The middle link of a robot finger is hard and slippery and needs a soft gripping face. An object may press on it with 5 N and drag along it.

Measure x from the link's rear axle toward the fingertip, y across, and z from the link's flat gripping side. The link's top runs from x = 9 to 22.2. The link reaches about 9.7 mm each side of the middle at the rear of this stretch and 8.8 mm at the front. The seat is a cylinder of 30 mm radius along x, its crest 0.1 mm below the flat. It has two round-ended sockets, 5.3 × 1.6 mm, centred at x = 14.6, y = ±6.4. They reach z = −3.9 and have a small ridge inside. A cord runs between them under the seat. The neighbouring pads stand 2 mm proud. The hands built in a year take 400.

A soft face that is dragged as well as pressed needs a positive hold, so this is a TPU moulding with two plugs. Each plug is 5.5 × 1.8 mm, 0.2 mm larger than its socket both ways. It stands under 3 mm below the pad, short enough to leave the mould without draft, so it keeps its full grip to the end. It stops 0.3 mm above the socket's floor.

The pad is 2.1 mm thick in the middle and stands 2 mm proud, level with its neighbours. Its underside follows the 30 mm seat. The top is crowned more tightly, at 24 mm, so the sides thin out and an object meets the middle first. A 1.1 mm radius runs round the top edge.

The body is 11.5 mm long and 17.4 mm wide, and narrows toward both ends. Two low tabs, 0.8 mm thick, stand out 0.8 mm at the rear.

The model, in CadQuery:

```python
"""Middle pad. Here x runs toward the wrist, from the finger's first axle: the link's rear axle is at x = -35, and its flat gripping side at z = 8.7."""

import cadquery as cq

PAD_T, PAD_CROWN, PAD_EDGE = 2.1, 24, 1.1
SEAT_CROWN = 30
PAD_SINK = 0.1
TOP = 8.7
FRONT, REAR = -56.3, -44.8
HALF, FRONT_HALF, REAR_HALF = 8.7, 4.9, 6.4
RAIL_Y = 6.4
RAIL_W = 1.8
RAIL_DEPTH = 3.4
TAB_L, TAB_W, TAB_T = 0.8, 3.4, 0.8  # two low tabs stand out behind the pads of the links and the fingertips


def crown(top, r):
    """A cylinder along x whose highest line is at top."""
    return cq.Workplane("YZ", origin=(-100, 0, top - r)).circle(r).extrude(200)


under_pad = crown(TOP - PAD_SINK, SEAT_CROWN)

corners = [(FRONT, FRONT_HALF), (FRONT + 4.5, HALF), (REAR - 3, HALF), (REAR, REAR_HALF)]
pad_blank = (
    cq.Workplane("XY", origin=(0, 0, TOP - 5))
    .polyline([(x, -y) for x, y in corners] + corners[::-1])
    .close()
    .extrude(10)
    .edges("|Z")
    .fillet(2)
)

# Each rail has a lead-in
pad_rails = (
    cq.Workplane("XY", origin=((FRONT + REAR) / 2 + 1, 0, TOP + 0.1))
    .pushPoints([(0, -RAIL_Y), (0, RAIL_Y)])
    .slot2D(REAR - FRONT - 6, RAIL_W)
    .extrude(-(RAIL_DEPTH + 0.3))
    .faces("<Z")
    .edges()
    .chamfer(0.3)
)

tab_width = min(TAB_W, REAR_HALF - 1.8)
tab_y = REAR_HALF - tab_width / 2 - 0.4
raised_tabs = (
    cq.Workplane("XY", origin=(REAR + TAB_L - 3 / 2, 0, TOP - 5))
    .pushPoints([(0, -tab_y), (0, tab_y)])
    .rect(3, tab_width)
    .extrude(10)
    .edges("|Z")
    .fillet(0.5)
    .intersect(crown(TOP - PAD_SINK + TAB_T, SEAT_CROWN))
)

result = (
    pad_blank
    .intersect(crown(TOP - PAD_SINK + PAD_T, PAD_CROWN))
    .faces(">Z")
    .edges()
    .fillet(PAD_EDGE)
    .union(raised_tabs)
    .cut(under_pad)
    .union(pad_rails)
)
```
